A wound coil with its iron frame needs a closed outside, to IP65 with its neighbours fitted. Datum: middle of the coil, x along its axis toward the valve, z up.

- Winding: 15.9 mm across, from x = -9.5 to 9.5.
- Frame: 15 mm wide, x = ±10.7, z = -10.2 to 10.5.
- Iron sleeves, 8.1 mm in bore, end at x = ±11.5 and must stay bare there.
- A plug seats at z = 15, centred on x = -1.6, on a gasket 15.6 mm square. Three blades and a threaded insert come up through this seat.
- Other live parts reach z = 14.3.
- The valve's face at x = 11.5 has two pips, 2.5 mm wide and 0.7 high, at (y, z) = ±(-5.4, 6.6), which must stop rotation.
- Width limit 20 mm; winding up to about 110 °C; flame-retardant.

The plastic has to grip a dozen pieces and shut out water, so it is moulded straight over the wound coil. PBT-GF30 V0 stands the heat and meets the flame rating.

At 17.5 mm wide it covers the winding by nearly 0.8 mm at the valve end and 0.6 mm at the other, where the draft has narrowed it. Its length is 23 mm, flush with the sleeves, so clamping force goes through iron and not plastic.

For the plug a plinth rises to z = 15. It is 16 mm square at its root and still 15.8 mm at the top, enough for the gasket, and it buries the live parts beside the blades by 0.7 mm.

Two holes of 2.9 mm, 0.8 mm deep, take the valve's pips. Together with a 10 x 3 mm recess in the far end, they are also where the mould steadies the frame against the melt.

CAD program (CadQuery, mm):

```python
"""Coil jacket."""

import cadquery as cq

PIP_D = 2.5
PIPS = [(-5.4 * s, 6.6 * s) for s in (1, -1)]
COIL_L, COIL_W, COIL_H, COIL_R = 23, 17.5, 22.6, 0.8
PLINTH_AT, PLINTH_W, PLINTH_H, PLINTH_TOP = 13.1, 16, 4.5, 15
DRAFT = 0.5
PANEL_W, PANEL_H, PANEL_Z = 10, 3, 8.2  # left by the pad that holds the yoke in the mould
SKIN, YOKE_T, YOKE_W, YOKE_R, YOKE_ROOM, BRIDGE_T = 0.8, 1.2, 15, 0.8, 9, 1.5  # yoke and bridge close a frame round the winding
SLEEVE_FLANGE = 12
BOBBIN_END, YOKE_TOP = COIL_L / 2 - SKIN - YOKE_T, YOKE_ROOM + BRIDGE_T
WINDING_D = 15.9
BLADE_AT, BLADE_W, BLADE_T, BLADE_TOP = 4.7, 2.8, 0.5, PLINTH_TOP + 6.5  # industrial form C, 9.4 apart
BLADE_FOOT, TANG_Z, TANG_H, CARRIER_W = 12.2, 13.5, 0.8, 2.6
TAIL_X, TAIL_W = -5.8, 0.5  # the winding's ends rise through the carrier's pegs
TAILS = [(TAIL_X, s * BLADE_AT) for s in (1, -1)]
PLUG_X = COIL_L / 2 - PLINTH_AT
INSERT_D, INSERT_L = 4, 4
EARTH_TOP = BLADE_TOP + 1.5  # earth makes first and breaks last
EARTH_FOOT = YOKE_TOP + BLADE_T / 2  # it lies on the bridge, under the plug screw's insert


def drafted(workplane, width, height, radius, depth, angle):
    """A rounded block that narrows away from its plane."""
    outline = cq.Sketch().rect(width, height).vertices().fillet(radius)
    return workplane.placeSketch(outline).extrude(depth, taper=angle)


def make_winding():
    """With its wrap of polyester tape; the two ends are skeined, sleeved and led up to the blades."""
    tails = cq.Workplane("XY").pushPoints(TAILS).rect(TAIL_W, TAIL_W).extrude(TANG_Z + TANG_H)
    return cq.Workplane("YZ").circle(WINDING_D / 2).extrude(BOBBIN_END, both=True).union(tails)


def make_yoke():
    """The closed frame of yoke and bridge."""
    bottom = -YOKE_ROOM - YOKE_T
    room = (
        cq.Workplane("XY")
        .box(2 * BOBBIN_END, YOKE_W, 2 * YOKE_ROOM)
        .edges("|Y and <Z")
        .fillet(YOKE_R)
    )
    return (
        cq.Workplane("XY", origin=(0, 0, bottom))
        .rect(2 * (BOBBIN_END + YOKE_T), YOKE_W)
        .extrude(YOKE_TOP - bottom)
        .edges("|Y and <Z")
        .fillet(YOKE_R + YOKE_T)
        .cut(room)
    )


def make_blade_carrier():
    """Holds the supply blades off the bridge."""
    end = PLUG_X + BLADE_W / 2
    height = TANG_Z - YOKE_TOP
    link = (
        cq.Workplane("XY", origin=(TAIL_X - CARRIER_W / 4, 0, YOKE_TOP))
        .rect(CARRIER_W / 2, 2 * BLADE_AT)
        .extrude(height)
    )
    return (
        cq.Workplane("XY", origin=(0, 0, YOKE_TOP))
        .pushPoints([((x + end) / 2, y) for x, y in TAILS])
        .slot2D(end - TAIL_X + CARRIER_W, CARRIER_W)
        .extrude(height)
        .union(link)
    )


def make_supply_blades():
    tangs = (
        cq.Workplane("XY", origin=(0, 0, TANG_Z))
        .pushPoints([((x + PLUG_X) / 2, y) for x, y in TAILS])
        .rect(PLUG_X - TAIL_X, BLADE_T)
        .extrude(TANG_H)
    )
    return (
        cq.Workplane("XY", origin=(0, 0, BLADE_FOOT))
        .pushPoints([(PLUG_X, y) for _, y in TAILS])
        .rect(BLADE_W, BLADE_T)
        .extrude(BLADE_TOP - BLADE_FOOT)
        .union(tangs)
    )


def make_earth_blade():
    x = PLUG_X + BLADE_AT
    bend = 1.5 * BLADE_T
    path = (
        cq.Workplane("XZ")
        .moveTo(x, EARTH_TOP)
        .lineTo(x, EARTH_FOOT + bend)
        .tangentArcPoint((-bend, -bend))
        .lineTo(PLUG_X - INSERT_D / 2, EARTH_FOOT)
    )
    return cq.Workplane("XY", origin=(x, 0, EARTH_TOP)).rect(BLADE_T, BLADE_W).sweep(path)


def coil_inserts():
    """What the jacket is moulded over, about the middle of the coil, with the bores filled."""
    sleeves = cq.Workplane("YZ").circle(SLEEVE_FLANGE / 2).extrude(COIL_L / 2, both=True)
    screw_insert = (
        cq.Workplane("XY", origin=(PLUG_X, 0, PLINTH_TOP - INSERT_L))
        .circle(INSERT_D / 2)
        .extrude(INSERT_L)
    )
    return (
        make_winding()
        .union(make_yoke())
        .union(sleeves)
        .union(make_blade_carrier())
        .union(make_supply_blades())
        .union(make_earth_blade())
        .union(screw_insert)
    )


body = (
    drafted(cq.Workplane("ZY", origin=(COIL_L / 2, 0, 0)), COIL_H, COIL_W, COIL_R, COIL_L, DRAFT)
    .faces("<X")
    .edges()
    .fillet(0.5)
)
plinth = drafted(
    cq.Workplane("XY", origin=(PLUG_X, 0, PLINTH_TOP - PLINTH_H)), PLINTH_W, PLINTH_W, COIL_R, PLINTH_H, 1
)
panel = drafted(cq.Workplane("YZ", origin=(-COIL_L / 2, 0, PANEL_Z)), PANEL_W, PANEL_H, 0.3, SKIN, 3)
pips = (
    cq.Workplane("YZ", origin=(COIL_L / 2 - SKIN, 0, 0))
    .pushPoints(PIPS)
    .circle(PIP_D / 2 + 0.2)
    .extrude(SKIN)
)

result = body.union(plinth).cut(panel).cut(pips).cut(coil_inserts())
```
